For the slow speeds of a drilling machine, this part drives a 60-tooth gear of module 2, 18 mm wide, on a parallel shaft 80 mm away; that gear is slid into mesh at standstill. The part sits on a splined shaft (ISO 14, 6 x 21 x 25) between two spacers, whose faces lie 8 mm below and 8 mm above the middle plane of the engaged gear. Its shaft brings 39 N m at the slowest speed, with peaks of about 84 N m at starting, turns either way at up to 1,754 rpm, and is splashed with oil; the yearly quantity is 300.

A distance of 80 mm at module 2 makes 80 teeth in all, so 20 are left for the pinion. That is few, but above the 17 at which the hob begins to undercut the roots.

It is also about as small as the shaft allows. The root circle is 35 mm and the splines reach out to 25 mm, so 5 mm of steel lies between them; 17 teeth would leave 2 mm.

The small radius makes the tooth force high: 84 / 0.020 = 4,200 N at starting. On a width of 16 mm, with a form factor of 0.32, this bends the roots to 4,200 / (16 x 2 x 0.32) = 410 N/mm², and to 190 in steady work. I therefore choose case-hardened 20MnCr5.

The pinion is 1 mm narrower than its mate at each end, so its whole width stays in mesh if the sliding gear stands slightly off. Bevelled tooth ends help that gear in. The blank is turned, broached and hobbed, and then hardened.

The model, in FreeCAD:

```python
"""Low range pinion; z = 0 is its lower face, 8 mm below the middle plane of the engaged gear."""

import FreeCAD as App
import Part
from FreeCAD import Vector
from math import acos, asin, atan2, cos, degrees, dist, pi, radians, sin, sqrt, tan

UP = Vector(0, 0, 1)


def polar(r, angle):
    return r * cos(radians(angle)), r * sin(radians(angle))


def heading(a, b):
    return degrees(atan2(b[1] - a[1], b[0] - a[0]))


def shaft_between(a, from_a, b, from_b, side):
    """Where a shaft stands that keeps its centre distances to the shafts a and b."""
    span = dist(a, b)
    x, y = polar(from_a, heading(a, b) + side * degrees(acos((from_a**2 + span**2 - from_b**2) / (2 * from_a * span))))
    return a[0] + x, a[1] + y


def meshed(line, angle, teeth, mate):
    """The angle of a gear of mate teeth that lies along line from a gear standing at angle."""
    return line + 180 + 180 / mate - (angle - line) * teeth / mate


PRESSURE_ANGLE, BACKLASH, HOB_R = 20, 0.05, 0.25  # in modules: the backlash off each tooth, and the radius at the hob's tip
SHAFT_SPLINE = (21, 25, 5)
SPEED_MODULE, SPEED_PAIRS, RANGE_PAIRS = 2, ((30, 46), (42, 34), (21, 55)), ((50, 30), (20, 60))
FINAL_MODULE = 2.5
FINAL_PAIR = (20, 48)
RANGE_W = 18
INPUT_XY, RANGE_XY = (118, 130), (FINAL_MODULE * sum(FINAL_PAIR) / 2, 0)
LAY_XY = shaft_between(INPUT_XY, SPEED_MODULE * sum(SPEED_PAIRS[0]) / 2, RANGE_XY, SPEED_MODULE * sum(RANGE_PAIRS[0]) / 2, 1)
RANGE_ANGLE = heading(RANGE_XY, LAY_XY)


def line(a, b):
    return Part.LineSegment(Vector(*a), Vector(*b)).toShape()


def arc(a, b, c):
    return Part.Arc(Vector(*a), Vector(*b), Vector(*c)).toShape()


def revolved(profile):
    """A body of revolution about z from (diameter, z) corners."""
    points = [Vector(d / 2, 0, z) for d, z in profile]
    return Part.Face(Part.makePolygon(points + points[:1])).revolve(Vector(0, 0, 0), UP, 360)


def splined_bore(size, z0, z1, turn=0):
    root, tip, width = size
    at_root, at_tip = degrees(asin(width / root)), degrees(asin(width / tip))
    edges = []
    for k in range(6):
        middle = turn + 60 * k
        edges += [
            line(polar(root / 2, middle - at_root), polar(tip / 2, middle - at_tip)),
            arc(*(polar(tip / 2, middle + a) for a in (-at_tip, 0, at_tip))),
            line(polar(tip / 2, middle + at_tip), polar(root / 2, middle + at_root)),
            arc(*(polar(root / 2, middle + a) for a in (at_root, 30, 60 - at_root))),
        ]
    bore = Part.Face(Part.Wire(edges)).extrude(UP * (z1 - z0))
    return bore.translated(UP * z0)


def gear_face(module, count):
    """Involute teeth, 2.25 modules deep with rounded roots, the first on +x."""
    pitch, step = module * count / 2, 360 / count
    base, root, tip = pitch * cos(radians(PRESSURE_ANGLE)), pitch - 1.25 * module, pitch + module
    root_r = module * (HOB_R + 4 / count)  # the fewer the teeth, the rounder the hob leaves their roots

    def half(r):
        angle, nominal = acos(min(base / r, 1)), radians(PRESSURE_ANGLE)
        return degrees((pi / 2 - BACKLASH) / count + tan(nominal) - nominal - tan(angle) + angle)

    # the root fillet touches the radial foot of the flank and the root circle
    foot_angle = half(base)
    fillet_angle = degrees(asin(root_r / (root + root_r)))
    root_angle = foot_angle + fillet_angle
    cx, cy = polar(root + root_r, root_angle)
    dx, dy = polar(root_r, foot_angle + 225 + fillet_angle / 2)

    upper = [polar(r, half(r)) for r in (tip, (2 * base + tip) / 3, base)]
    upper += [
        polar(sqrt((root + root_r)**2 - root_r**2), foot_angle),
        (cx + dx, cy + dy),
        polar(root, root_angle),
    ]
    lower = [(x, -y) for x, y in reversed(upper)]

    def flank(p):
        return [arc(*p[:3]), line(p[2], p[3]), arc(*p[3:])]

    tooth = [
        *flank(lower),
        arc(lower[-1], (tip, 0), upper[0]),
        *flank(upper),
        arc(*(polar(root, angle) for angle in (root_angle, step / 2, step - root_angle))),
    ]
    return Part.Face(Part.Wire([edge.rotated(Vector(0, 0, 0), UP, k * step) for k in range(count) for edge in tooth]))


def sliding_teeth(module, count, z0, z1):
    """Their ends are bevelled, to slide into mesh."""
    inner, outer = module * (count - 2), module * (count + 6)
    teeth = gear_face(module, count).extrude(UP * (z1 - z0)).translated(UP * z0)
    blank = revolved([(0, z0), (inner, z0), (outer, z0 + module), (outer, z1 - module), (inner, z1), (0, z1)])
    # the seam of the bevels stands in a gap between teeth
    return teeth.common(blank.rotated(Vector(0, 0, 0), UP, 180 / count))


def splined_gear(module, count, width, turn):
    return sliding_teeth(module, count, 0, width).cut(splined_bore(SHAFT_SPLINE, 0, width, turn))


lay, mate = RANGE_PAIRS[1]

result = splined_gear(SPEED_MODULE, lay, RANGE_W - 2, -meshed(RANGE_ANGLE, RANGE_ANGLE, mate, lay))
Part.show(result)
```
